Something has to hold a 15 g lithium pouch battery down in a combat robot without hurting it. The battery lies loose under a screwed lid. Taking the lid's raised seat as zero, the battery's top is 4.6 mm below it at one end and 4.9 mm over the rest. An old, swollen battery may come up to 2.1 mm. The seat is flat, 22.8 x 12.8 mm, and centred over the battery, which is 36.5 x 18.8 mm. I want 2 to 5 N on a healthy battery. The lid comes off for every charge, so the piece must stay with the lid and let go of the battery. Quantity is 150 a year.

This piece is a spring with a large stroke and little force, which suits soft open-cell foam: 15 kPa at 25% squeeze, glued on one side to the lid.

At 6 mm thick it is squeezed 1.1 to 1.4 mm by a healthy battery, or 18 to 23%. Over 22 x 12 mm, 15 kPa would give 4 N at 25%, so I expect about 3 N here. That holds a 15 g battery against roughly 20 g of vertical shock.

A swollen battery squeezes the foam to 2.1 mm, about a third of its thickness, and still meets no hard plastic. The outline leaves 0.4 mm of seat all round for placing by hand, and the corners are rounded to 1 mm. It is cut from sheet.

The part in build123d (millimetres):

```python
"""Top pad."""

from build123d import *

TOP_PAD = (22, 12)
TOP_PAD_T = 6
TAPE_R = 1
size = TOP_PAD
thickness = TOP_PAD_T

with BuildPart() as pad:
    with BuildSketch():
        RectangleRounded(*size, TAPE_R)
    extrude(amount=thickness)

result = pad.part
```
